A pool cleaner's wheel drives a brush through this gear, four times as fast as the wheel, at 84 rpm. Outward from the end of the brush's 8 mm hexagon shaft, which has an M4 thread, a plain bearing of 20.08 mm bore lies from 5.9 to 17.4 mm, and the wheel's internal ring (64 teeth, module 2, 20°, centre distance 48 mm) from 18.5 to 37.5 mm; inward, the brush's hub face is at 13.5 mm, in a recess 24 mm across. The brush normally takes 0.3 N·m, but if it jams, the wheel's 8 N·m peak can put 2 N·m on the gear. It runs in chlorinated water without grease, and 60,000 are made each year.

Four times the wheel's speed means 64/4 = 16 teeth. I mould gear, neck and shaft socket as one piece in acetal, which runs on plastic with water alone.

A jam puts 2/0.016 = 125 N on the teeth. If one tooth takes it all at its tip, 4.3 mm above a root 2.8 mm thick at mid-width, the 13 mm in mesh bend at 6 × 125 × 4.3/(13 × 2.8²) = 32 MPa, about half acetal's yield strength. Sharp corners at the roots could double that and leave nothing in hand, so each corner has a radius of 0.5 mm: the peak is then about 1.6 times the sum, 51 MPa, which leaves a fifth of the strength in hand. The ring's teeth stay 1 mm off the roots, and so clear the radius. The teeth are 0.2 mm thin for backlash.

The neck is 19.85 mm at the teeth and tapers slightly with its draft, so it turns freely in the bearing right behind the mesh. Beyond it, a hexagon socket 13.5 mm deep takes the shaft with 0.04 mm of play at its floor. An M4 screw clamps that 3 mm floor to the shaft's end.

Neck and tooth body are hollow from the outer face, which keeps their walls near 3 mm and gives the screwdriver its way in.

CAD program (FreeCAD, mm):

```python
"""Brush gear. z runs outward from the teeth's inner face, which lies 18.2 mm outward of the shaft's end;
GEAR_Y, SOCKET_Y and SHAFT_END are measured from the cleaner's middle."""

import math
import FreeCAD as App
import Part
from FreeCAD import Vector

DRAFT = 0.6  # degrees, on moulded walls, where a piece names no other
SLOPE = math.tan(math.radians(DRAFT))
WALL = 2.5
CLEAR = {2.9: 3.2, 3: 3.4, 3.5: 3.9, 4: 4.5, 4.2: 4.6, 4.8: 5.3}
MODULE = 2
BRUSH_TEETH = 16
BACKLASH = 0.2
TOOTH_R = 0.5  # in the corners of the teeth's roots, where a jam bends them most
GEAR_Y, GEAR_W, GEAR_NECK, GEAR_BORE = 158.2, 13.3, 20, 14.6
NECK_PLAY = 0.15  # off the moulded neck where it is thickest, at the teeth
SOCKET_Y = 126.5
SHAFT_END = 140
GEAR_FLOOR = 3
HEX = 8


def rod(at, way, d, length, end_d=None):
    """A cylinder or cone that starts at a point."""
    if end_d:
        return Part.makeCone(d / 2, end_d / 2, length, at, way)
    return Part.makeCylinder(d / 2, length, at, way)


def post(tip, way, d, length):
    """A boss or core pin, d across at its tip, that grows by the draft toward its root."""
    return rod(tip, way, d, length, d + 2 * length * SLOPE)


def polar(r, angle):
    return (r * math.cos(math.radians(angle)), r * math.sin(math.radians(angle)))


def spline(points):
    curve = Part.BSplineCurve()
    curve.interpolate(points)
    return curve.toShape()


def involute(teeth, tip, root, thick, less, z):
    """Teeth of 20 degrees, thick at the pitch circle, with a radius in their roots, made smaller all round by less."""
    pitch = MODULE * teeth / 2
    base, edges = pitch * math.cos(math.radians(20)), []
    roll = lambda r: math.acos(min(base / r, 1))
    half = lambda r: math.degrees(thick / (2 * pitch) + math.tan(roll(pitch)) - roll(pitch) - math.tan(roll(r)) + roll(r) - less / (r * math.cos(roll(r))))
    foot, near = root - less, TOOTH_R * (1 - math.sqrt(0.5))
    # From root to tip: the distance from the gear's axis, and from the flank
    steps = [(foot, TOOTH_R), (foot + near, near), *((foot + TOOTH_R + (tip - root - TOOTH_R) * k / 6, 0) for k in range(7))]
    at = lambda mid, way, r, off: Vector(*polar(r, mid + way * (half(r) + math.degrees(off / r))), z)
    for k in range(teeth):
        mid = k * 360 / teeth
        up, down = ([at(mid, way, *step) for step in steps] for way in (-1, 1))
        edges += [Part.Arc(*up[:3]).toShape(), spline(up[2:]), Part.LineSegment(up[-1], down[-1]).toShape(), spline(down[:1:-1]),
                  Part.Arc(*down[2::-1]).toShape(), Part.LineSegment(down[0], at(mid + 360 / teeth, -1, *steps[0])).toShape()]
    return Part.Wire(edges)


def gear_body(teeth, tip, root, thick, width):
    return Part.makeLoft([involute(teeth, tip, root, thick, less, z) for less, z in ((0, 0), (width * SLOPE, width))], True, True)


def hexagon(flats, z=0.0):
    points = [Vector(*polar(flats / math.sqrt(3), 60 * k), z) for k in range(6)]
    return Part.makePolygon(points + [points[0]])


def socket(section, size, mouth, floor):
    """A drafted socket for a shaft end, with 0.04 of play at its floor."""
    return Part.makeLoft([section(size + 0.04 + 2 * abs(floor - z) * SLOPE, z) for z in (mouth, floor)], True, True)


UP = Vector(0, 0, 1)
teeth = BRUSH_TEETH
section = hexagon
size = HEX

pitch, floor = MODULE * teeth / 2, SHAFT_END - GEAR_Y
mouth = SOCKET_Y - GEAR_Y

body = gear_body(teeth, pitch + MODULE, pitch - 1.25 * MODULE + 0.2, math.pi * MODULE / 2 - BACKLASH, GEAR_W)
body = body.fuse(post(Vector(0, 0, floor), UP, GEAR_NECK - NECK_PLAY + 2 * floor * SLOPE, -floor))
body = body.fuse(post(Vector(0, 0, mouth), UP, 14.4, SHAFT_END - SOCKET_Y)).removeSplitter()

for tool in (
    rod(Vector(0, 0, floor + GEAR_FLOOR), UP, GEAR_BORE - 0.7, WALL - floor - GEAR_FLOOR, GEAR_BORE),
    socket(section, size, mouth, floor),
    rod(Vector(0, 0, floor), UP, CLEAR[4], GEAR_FLOOR),
    rod(Vector(0, 0, WALL), UP, 2 * pitch - 10.8, GEAR_W - WALL, 2 * pitch - 10.2),
    rod(Vector(0, 0, mouth), UP, 10.2, 1.2, 6),
):
    body = body.cut(tool)

result = body
Part.show(result)
```
